The last joint of a robot arm has to carry a force sensor, whose outer face is the arm's tool face and lies 50.6 mm from the datum, the joint's running face. The joint's hub is 66.9 mm across, enters by 9 mm and has six radial M3 threads 4.5 mm in, one of them 10 degrees out of even steps, clockwise as seen from the joint, covered by a 9 mm band on a 73 mm seat; the sensor is 63 mm across and 20 mm high, with a 20 mm pilot, four M5 threads on a 44 mm circle and a 3 mm dowel hole on the same circle, midway between two of them. Inside there must be room for a 12 x 20 x 9 mm converter, and in the side, 18 mm from the datum, for an M8 x 1 socket with an O-ring; it bears 28 Nm, in spray, five a year.

The sensor reads true only if nothing touches its sides. It therefore sits in a 64 mm pocket with 0.5 mm of air all round, 14 mm deep, and stands out by 6 mm.

Everything important is round about one axis, so the piece is turned from 6061 aluminium in two chuckings. A 5 mm floor separates pocket and joint. It has a 20.05 mm hole for the pilot, four 5.5 mm holes and a pressed dowel. 28 Nm on four M5 at 22 mm radius is 318 N each. With a bare seat, spray in the 0.5 mm gap creeps under the sensor and through the floor's holes to the converter. Before the sensor goes in, the floor therefore gets a thin ring of neutral-cure silicone, 55 mm across. It runs outside the screws and 4 mm inside the sensor's edge, which keeps it out of the gap. The screws are tightened while it is wet, so that metal still bears on metal.

Behind the floor, a chamber 63 mm wide and 16.6 mm deep takes the converter and the wires. Its wall is 6 mm. A 13 mm spot face, 1 mm deep, gives the socket's O-ring a flat seat and leaves 5 mm of thread.

The part in CadQuery (millimetres):

```python
"""Tool flange."""

import cadquery as cq

BAND, SEAT, BAND_D, SPIGOT, SCREW, SCREWS = 9, 73, 75, 67, 3, 6
SLIP = 0.05
ODD_SCREW = 10
JOINT_PIN = (3, 8)
TOOL_FLANGE, FLANGE_D, FLANGE_STEP = 50.6, 63, 6
SENSOR, SENSOR_PCD, SENSOR_PILOT, FLANGE_FLOOR = 20, 44, 20, 5  # the force and torque sensor in the tool flange
CLEAR = {3: 3.4, 5: 5.5}
SUNK = 0.25

SOCKET_Z, FLOOR_Z = -18, SENSOR - TOOL_FLANGE  # heights of the tool's M8 socket and of the sensor's seat
SOCKET_SPOT = (13, 1)  # the spot face that the socket's O-ring seals on

end, bore, pocket = FLANGE_STEP - TOOL_FLANGE, (SENSOR_PILOT + SLIP) / 2, FLANGE_D / 2 + 0.5
top = FLOOR_Z + FLANGE_FLOOR

part = (
    cq.Workplane("XZ")
    .polyline([
        (bore, FLOOR_Z + 0.4), (bore + 0.4, FLOOR_Z), (pocket, FLOOR_Z),
        (pocket, end + 0.4), (pocket + 0.4, end),
        (BAND_D / 2 - 2, end), (BAND_D / 2, end + 2),
        (BAND_D / 2, -BAND), (SEAT / 2, -BAND), (SEAT / 2, 0),
        (SPIGOT / 2 + 0.4, 0), (SPIGOT / 2, -0.4), (SPIGOT / 2, -BAND),
        (SPIGOT / 2 - 2, -BAND), (SPIGOT / 2 - 2, top), (bore, top),
    ])
    .close()
    .revolve(360, (0, 0, 0), (0, 1, 0))
)

# The tool's socket: spot face and M8 thread, 7 deep
part = (
    part.copyWorkplane(cq.Workplane("ZX", origin=(0, BAND_D / 2 + 1, SOCKET_Z)))
    .cboreHole(8, SOCKET_SPOT[0], SOCKET_SPOT[1] + 1, SOCKET_SPOT[1] + 1 + 7)
)

# The countersunk holes under a band
r, mouth, sink = SEAT / 2, CLEAR[SCREW] / 2, round(2.24 * SCREW + 2 * SUNK, 2)
screw_hole = (
    cq.Workplane("XY")
    .polyline([
        (r + 1, 0), (r + 1, sink / 2 + 0.3), (r + 0.3, sink / 2 + 0.3),
        (r - sink / 2 + mouth, mouth), (SPIGOT / 2 - 1, mouth), (SPIGOT / 2 - 1, 0),
    ])
    .close()
    .revolve(360, (0, 0, 0), (1, 0, 0))
    .translate((0, 0, -BAND / 2))
)
for k in range(SCREWS):
    angle = (180 + 360 * k) / SCREWS - ODD_SCREW * (k == 0)
    part = part.cut(screw_hole.rotate((0, 0, 0), (0, 0, 1), angle))

# The sensor's screws, and the seat that a dowel is pressed into
floor = cq.Workplane("XY", origin=(0, 0, top))
part = (
    part.copyWorkplane(floor)
    .polarArray(SENSOR_PCD / 2, 45, 360, 4)
    .hole(CLEAR[5], FLANGE_FLOOR)
    .copyWorkplane(floor)
    .pushPoints([(SENSOR_PCD / 2, 0)])
    .hole(JOINT_PIN[0] - 0.02, FLANGE_FLOOR)
)

result = part
```
